- This case closes the front of a robot's elbow, holds the forearm's bearings and keeps in the gear oil.
- Datum: the joint face with the arm housing, measured forward; y across and z up from the forearm's axis (mm).
- Forearm bearings, 140 outside and 32 wide, at 105–137 and 160–192; a 150 × 12 lip seal at 192–204.
- Wheels up to 191 across turn about that axis, between 0 and 98. They must go in from the joint side.
- An idler shaft at y -30, z -101.4 has its front bearing, 32 × 10, at 103–113. Its gear and rear bearing are pressed on after it is in place, so the shaft needs backing from the front.
- The idler's gear, 91 across, turns at 6–17. Three motor pinions reach in from the joint side: one 17 across at y -68, z -66, as far as 19, and two 21 across at z 87, at y -54 as far as 50 and at y 54 as far as 35.
- A ridge on the side, out to y 143, meets rubber dampers on the lower arm and so stops the elbow's swing. It also carries a cable bracket, and the front face carries a bracket for the user's air and signals, each on two M5 screws.
- The arm housing passes the load on into a drum, rooted at y 15 to 83 from z -50 downward.
- Load at the joint: about 960 N·m of bending, held for long periods.
- The joint must not leak. Coolant splashes the outside.
- Volume: 1,500 a year.

The case has to be stiff, oil-tight and light, since the arm carries it about. A356, sand cast round one core, gives thick bearing seats and an open rear for the wheels in one piece.

Both forearm bearings shoulder against one web, 23 mm thick, and their seats are cut in one set-up so that they line up. The gear room is 196 to 200 mm across, at least 2 mm clear of the largest wheel.

Eight M8 screws close the joint, and flange sealant between its faces keeps the oil in. Seven go in from the front through 62 mm of metal, so that they stretch enough to hold their preload. The moment leaves through the drum's root, so two screws stand close to it: one in a lug at y 26, z -138, and one driven from behind at y 94, z -57.

A 10 mm hole in front of the idler lets an anvil back its shaft during pressing, and is then capped. Two M12 plugs fill and drain the oil.

The model, in FreeCAD:

```python
"""Gear case. A casting of its own, so that the gears can go in from the rear.

x runs rearward, and the joint face lies at x = -130; y and z are as in the brief.
"""

import FreeCAD as App
import Part
from FreeCAD import Vector
import math

X, Y, Z = Vector(1, 0, 0), Vector(0, 1, 0), Vector(0, 0, 1)
PITCH = {3: 0.5, 4: 0.7, 5: 0.8, 6: 1, 8: 1.25, 10: 1.5, 12: 1.75, 16: 2, 20: 2.5}  # ISO 261
TAP_DRILL = {3: 2.5, 4: 3.3, 5: 4.2, 6: 5, 8: 6.8, 10: 8.5, 12: 10.2, 16: 14, 20: 17.5}
CLEARANCE = {3: 3.4, 4: 4.5, 5: 5.5, 6: 6.6, 8: 9, 10: 11, 12: 13.5, 16: 17.5}  # ISO 273


def facing(at, way):
    """A placement at a point, its z along way and its x as near to X as can be (to Y, if it looks along X)."""
    across = Y if abs(way.x) > 0.9 else X
    across = across - way * across.dot(way)
    return App.Placement(at, App.Rotation(across, way.cross(across), way, "ZXY"))


def around_x(radius, angle):
    """A point at an angle about x, from y."""
    return Vector(0, radius * math.cos(math.radians(angle)), radius * math.sin(math.radians(angle)))


DRAFT = 1.5
SLOPE = math.tan(math.radians(DRAFT))
STOCK = 3  # on the machined faces of castings
TIGHT = 0.01  # mean interference of bearing rings: k5 on shafts, M7 in housings; shoulders, spacers and circlips take the thrust
GASKET = 1.6
CASE_X = -130
COVER_X = -86
CASE_FRONT_X = -250
NECK_X = -334
HOUSING_W = 126
HOUSING_TOP = 172
RIM_X = COVER_X - GASKET
CASE_FACETS = [
    ((CASE_X, HOUSING_W, 0), (-SLOPE, 1, 0)), ((CASE_X, -HOUSING_W, 0), (-SLOPE, -1, 0)), ((CASE_X, 0, HOUSING_TOP - 1), (-0.16, 0, 1)),
    ((CASE_X, 90, HOUSING_TOP), (-1.4, 8, 9)), ((CASE_X, -90, HOUSING_TOP), (-1.4, -8, 9)), ((CASE_X, 0, -162), (-SLOPE, 0, -1)),
    ((CASE_X, -HOUSING_W, -45), (-1, -12, -5)), ((CASE_X, 76, -86), (-0.3, 8, -9)), ((CASE_FRONT_X, 0, 0), (-1, 0, 0)),
    ((CASE_FRONT_X, 0, 118), (-1, 0, 1.1)), ((CASE_FRONT_X, 0, -122), (-0.6, 0, -1)), ((CASE_FRONT_X, -106, 0), (-2, -3, 0)),
    ((CASE_FRONT_X, 106, 0), (-2, 3, 0))]
CASE_LUG = [(26, -138, 14), (15, -126, 19)]
CASE_REAR_SPOT = (94, -57)
CASE_SPOTS = [(100, 116), (-100, 116), (-112, -10), (-96, -80), (38, -106), (108, 30), CASE_LUG[0][:2]]
STOP_Y = 143
STOP_RIDGE = [(104, -48, 8), (126, -128, 7), (STOP_Y, -128, 3), (STOP_Y, -2, 8), (104, -2, 8)]
# Pitch radii, from module and teeth
PINION_4, IDLER_WHEEL, IDLER_PINION, WHEEL_4 = [m * teeth / 2 for m, teeth in ((1, 14), (1, 90), (1.5, 15), (1.5, 126))]
IDLER_ANGLE, MOTOR_ANGLE = 253.5, 137  # about x, from y
IDLER = around_x(WHEEL_4 + IDLER_PINION, IDLER_ANGLE)
WRIST_MOTOR = IDLER + around_x(IDLER_WHEEL + PINION_4, MOTOR_ANGLE)
NECK_SEATS = (-290, -267)  # the shoulders of the forearm's bearings
IDLER_FROM = -243
CASE_FLOOR_X = -233
CASE_GRIP = 62
CASE_HEADS = [Vector(CASE_X - CASE_GRIP, y, z) for y, z in CASE_SPOTS]
CASE_DOWELS = [Vector(CASE_X, 112, -20), Vector(CASE_X, -113, 60)]
USER_BOLTS = [Vector(CASE_FRONT_X, y, z) for y, z in ((-64, -104), (0, -111))]
SHEET_T = 3
ELBOW_WAY = Vector(-SLOPE, 1, 0).normalize()
AT_ELBOW_BRACKET = facing(Vector(-170, STOP_Y - 43 * SLOPE, -25), ELBOW_WAY) * App.Placement(Vector(), App.Rotation(Z, 205))


def belt(circles, x, inset=0):
    """The outline at x round circles (y, z, radius), counter-clockwise; a negative radius is a hollow."""
    rounds = [(Vector(x, u, v), r - inset) for u, v, r in circles]
    normals = []
    for (a, ra), (b, rb) in zip(rounds, rounds[1:] + rounds):
        along, lean = (b - a).normalize(), (ra - rb) / (b - a).Length
        normals.append(along * lean + along.cross(X) * math.sqrt(1 - lean * lean))
    edges = []
    for k, ((a, ra), (b, rb)) in enumerate(zip(rounds, rounds[1:] + rounds)):
        before, after = normals[k - 1], normals[k]
        turn = math.degrees(math.atan2(before.cross(after).x, before.dot(after))) % math.copysign(360, ra)
        middle = App.Rotation(X, turn / 2).multVec(before)
        edges.append(Part.Arc(a + before * ra, a + middle * ra, a + after * ra).toShape())
        edges.append(Part.LineSegment(a + after * ra, b + after * rb).toShape())
    return Part.Wire(edges)


def rounded(corners):
    """The circles that round a polygon's corners (y, z, radius)."""
    if sum(a[0] * b[1] - b[0] * a[1] for a, b in zip(corners, corners[1:] + corners)) < 0:
        corners = corners[::-1]
    points, circles = [Vector(0, u, v) for u, v, _ in corners], []
    for before, here, after, (_, _, r) in zip(points[-1:] + points, points, points[1:] + points, corners):
        a, b = (before - here).normalize(), (after - here).normalize()
        centre = here + (a + b) * (r / abs(a.cross(b).x))
        circles.append((centre.y, centre.z, math.copysign(r, b.cross(a).x)))
    return circles


def oblong(u0, u1, v0, v1, r):
    return rounded([(u0, v0, r), (u1, v0, r), (u1, v1, r), (u0, v1, r)])


def lump(circles, low, high, parting, rim=0, draft=DRAFT):
    """A drafted prism along x from low to high, widest toward the parting, its low rim rounded. A negative draft makes a hole."""
    widest = min(max(parting, low), high)
    wires = [belt(circles, h, abs(h - widest) * math.tan(math.radians(draft))) for h in sorted({low, widest, high})]
    solid = Part.makeLoft(wires, True, True)
    if rim:
        solid = solid.makeFillet(rim, [e for e in solid.Edges if all(abs(v.X - low) < 0.001 for v in e.Vertexes)])
    return solid


def spun(profile, at=Vector(), way=Z):
    """A solid of revolution about way through at, from (radius, height) or (radius, height, fillet)."""
    points = [Vector(p[0], 0, p[1]) for p in profile]
    corners = []
    for before, here, after, (_, _, *blunt) in zip(points[-1:] + points, points, points[1:] + points, profile):
        if blunt:
            r = blunt[0]
            a, b = (before - here).normalize(), (after - here).normalize()
            half = a.getAngle(b) / 2
            middle = here + (a + b).normalize() * (r / math.sin(half) - r)
            corners.append([here + a * (r / math.tan(half)), middle, here + b * (r / math.tan(half))])
        else:
            corners.append([here])
    edges = []
    for corner, following in zip(corners, corners[1:] + corners):
        if len(corner) == 3:
            edges.append(Part.Arc(*corner).toShape())
        edges.append(Part.LineSegment(corner[-1], following[0]).toShape())
    solid = Part.Face(Part.Wire(edges)).revolve(Vector(), Z, 360)
    solid.Placement = facing(at, way)
    return solid


def rod(at, way, d, length):
    return Part.makeCylinder(d / 2, length, at, way)


def block(x0, x1, y0, y1, z0, z1):
    return Part.makeBox(x1 - x0, y1 - y0, z1 - z0, Vector(x0, y0, z0))


def faceted(facets, radius):
    """The solid behind flat faces, with all its edges rounded."""
    solid = block(-400, 400, -400, 400, -500, 400)
    for point, way in facets:
        beyond = Part.makeBox(4000, 4000, 2000, Vector(-2000, -2000, -radius))
        beyond.Placement = facing(Vector(*point), Vector(*way).normalize())
        solid = solid.cut(beyond).Solids[0]
    return Part.makeSolid(solid.makeOffsetShape(radius, 0.0001, True, False, 0, 0))


def seat_room(at, out, d, depth, lead=0.8):
    """A round seat with a lead-in, from its mouth at a point."""
    return spun([(0, -depth), (d / 2, -depth), (d / 2, -lead), (d / 2 + lead, 0), (0, 0)], at, out)


def drill(points, out, d, depth, pilot=0, pilot_depth=0):
    """Like holes with their mouths at points, looking toward out. Without a pilot they go through."""
    r = d / 2
    if pilot:
        floor = [(0, -pilot_depth - 0.3 * pilot), (pilot / 2, -pilot_depth), (pilot / 2, -depth), (r, -depth)]
    else:
        floor = [(0, -depth - 1), (r, -depth - 1)]
    return [spun([*floor, (r, 1), (0, 1)], p, out) for p in points]


def tapped(points, out, size, grip, length):
    """Threaded holes for screws that grip a part of some thickness."""
    depth = math.ceil(length - grip + 1.5 * PITCH[size])
    return drill(points, out, size, depth, TAP_DRILL[size], depth + 2 * PITCH[size])


def blend(part, feature, radius, low=-400, high=0):
    """Adds a feature, and fillets the seam that it makes with what was there, between low and high along x."""
    outlines = Part.Compound([e for e in part.Edges + feature.Edges if not e.Degenerated])
    part = part.fuse(feature).removeSplitter().Solids[0]
    seam = []
    for edge in part.Edges:
        if edge.Degenerated:
            continue
        middle = edge.valueAt((edge.FirstParameter + edge.LastParameter) / 2)
        if low < middle.x < high and outlines.distToShape(Part.Vertex(middle))[0] > 0.001:
            seam.append(edge)
    return part.makeFillet(radius, seam).Solids[0]


def gear_case_skin():
    rear = CASE_X + STOCK
    part = faceted(CASE_FACETS, 10)
    part = part.cut(block(rear, 500, -500, 500, -600, 500)).Solids[0]
    part = blend(part, spun([(0, NECK_X - STOCK), (87, NECK_X - STOCK), (98, CASE_FRONT_X + 2), (0, CASE_FRONT_X + 2)], way=X), 4)
    # Carries the zero mark of axis 4
    part = blend(part, spun([(0, NECK_X + 1), (7, NECK_X + 1, 3), (10, CASE_FRONT_X + 2), (0, CASE_FRONT_X + 2)], Vector(0, -71, -58), X), 3)
    part = blend(part, lump(rounded(STOP_RIDGE), -226, rear, rear, 4), 5)
    part = blend(part, lump(oblong(-88, -66, 100, 138, 5), CASE_FRONT_X - 2, -205, rear, 2), 5)
    floor = CASE_X - CASE_GRIP - 2
    part = blend(part, lump(CASE_LUG, floor, rear, rear), 4, floor + 1, rear - 1)
    spots = [lump([(y, z, 9), (y * 1.4, z * 1.4, 22)], CASE_FRONT_X - 3, floor, rear, draft=-1.2) for y, z in CASE_SPOTS]
    return part.cut(spots).removeSplitter()


def gear_case_core():
    rear, motor = CASE_X + 30, WRIST_MOTOR
    part = spun([(0, NECK_X - 40), (65, NECK_X - 40), (67, NECK_X - 4), (67, NECK_SEATS[0] - STOCK), (62, NECK_SEATS[0] - STOCK), (62, NECK_SEATS[1] + STOCK),
                 (67, NECK_SEATS[1] + STOCK), (67, CASE_FLOOR_X), (98, CASE_FLOOR_X, 2), (100, CASE_X + STOCK), (99, rear), (0, rear)], way=X)
    for circles, floor in (([(IDLER.y, IDLER.z, 51), (motor.y, motor.z, 21)], -152), ([(IDLER.y, IDLER.z, 21), (-15, -50, 30)], CASE_FLOOR_X),
                           (oblong(-86, 86, 20, 146, 28), -206)):
        part = part.fuse(lump(circles, floor, rear - 2, CASE_X + STOCK)).removeSplitter()
    return part


SLIP = 0.02  # the play of outer rings that stand still under their load and are pushed in by hand: G6
IDLER_BORE = 32 + SLIP
IDLER_RELIEF = 27
NECK_BORE = 140 - 2 * TIGHT
CASE_SPOT_D = 17

part = gear_case_skin().cut(gear_case_core()).removeSplitter()
part = part.cut([block(CASE_X, 0, -200, 200, -200, 200), rod(Vector(NECK_X, 0, 0), -X, 200, 5),
                 *[rod(p, -X, CASE_SPOT_D, 4) for p in CASE_HEADS]]).removeSplitter()
for room in (seat_room(Vector(NECK_X, 0, 0), -X, 150, 12),
             seat_room(Vector(NECK_X + 12, 0, 0), -X, NECK_BORE, NECK_SEATS[0] - NECK_X - 12),
             seat_room(Vector(CASE_FLOOR_X, 0, 0), X, NECK_BORE, CASE_FLOOR_X - NECK_SEATS[1]),
             seat_room(IDLER + X * CASE_FLOOR_X, X, IDLER_BORE, CASE_FLOOR_X - IDLER_FROM),
             rod(IDLER + X * (IDLER_FROM - 1), X, IDLER_RELIEF, 2)):
    part = part.cut(room)
part = part.cut([
    *drill(CASE_HEADS, -X, CLEARANCE[8], CASE_GRIP),
    *tapped([Vector(CASE_X, *CASE_REAR_SPOT)], X, 8, RIM_X - CASE_X, 60),
    *drill(CASE_DOWELS, X, 8, 11, 7.8, 12),
    *tapped(USER_BOLTS, -X, 5, 3, 12),
    *tapped([AT_ELBOW_BRACKET.multVec(Vector(0, v, 0)) for v in (-10, 10)], ELBOW_WAY, 5, SHEET_T, 12),
    *drill([IDLER + X * CASE_FRONT_X], -X, 10, IDLER_FROM - 1 - CASE_FRONT_X),
    *drill([Vector(-165, 0, 165.4)], Vector(-0.16, 0, 1).normalize(), 12, 22),
    *drill([Vector(-142, -21, -161.7)], -Z, 12, 14)])

result = part.removeSplitter()
Part.show(result)
```
